On a syringe pump, a bar is drawn down on the barrel by thumb nuts on two upright M4 studs. This part holds the foot of one stud between two upright plates.

- The plates are 15 mm apart, face to face, with the stud midway. Each is 9 to 11 mm thick.
- Both have a through slot facing the stud, 10.4 mm wide and 11.2 mm high, centred on it.
- The stud is a screw with its 7 x 2.6 mm head below the part and a 3.2 mm nut above.
- The clamp pulls the stud straight up with 50 N.
- Along the plates there is 12 mm of room either side of the stud.
- Nothing may stick out of the plates' outer faces.
- 600 a year. The shop laser-cuts plastic sheet, which varies by 1 mm in thickness.

The stud only pulls upward, so a flat cross with a tab into each plate holds it without screws. The upper edges of the slots take the pull.

It is laser-cut from 10 mm acrylic. The tabs are 10 mm wide in 10.4 mm slots, and even an 11 mm sheet enters the 11.2 mm height. Overall the cross is 32.6 mm long, so each tab reaches 8.8 mm into its plate and stays inside the thinnest one. The body between the plates is 14.6 mm long, which leaves 0.4 mm of play.

The body is 18 mm wide, so 13.5 mm remains beside the drilled 4.5 mm hole. Even if the tabs bear only at their middles, 24 mm apart, 50 N gives 50 x 24 / 4 = 300 N mm on a section modulus of 225 mm³, or 1.3 MPa.

The model, in FreeCAD:

```python
"""Stud anchor."""

import FreeCAD as App
import Part
from FreeCAD import Vector

PLATE = 10
PLATE_SCATTER = 1  # cast acrylic is sold within 10% of its thickness
M4_CLEAR = 4.5
TAB_PLAY = 0.4
FRONT_GAP = 15
ANCHOR_W = 18
ANCHOR_TAB = 10


def holes(piece, d, spots):
    """Plain through holes in the piece that is being built."""
    for x, y in spots:
        piece = piece.cut(Part.makeCylinder(d / 2, PLATE + 2, Vector(x, y, -1)))
    return piece


body_l = FRONT_GAP - TAB_PLAY
tab_l = FRONT_GAP + 2 * (PLATE - PLATE_SCATTER) - TAB_PLAY

body = Part.makeBox(body_l, ANCHOR_W, PLATE, Vector(-body_l / 2, -ANCHOR_W / 2, 0))
tabs = Part.makeBox(tab_l, ANCHOR_TAB, PLATE, Vector(-tab_l / 2, -ANCHOR_TAB / 2, 0))
anchor = body.fuse(tabs).removeSplitter()
anchor = holes(anchor, M4_CLEAR, [(0, 0)])

result = anchor
Part.show(result)
```
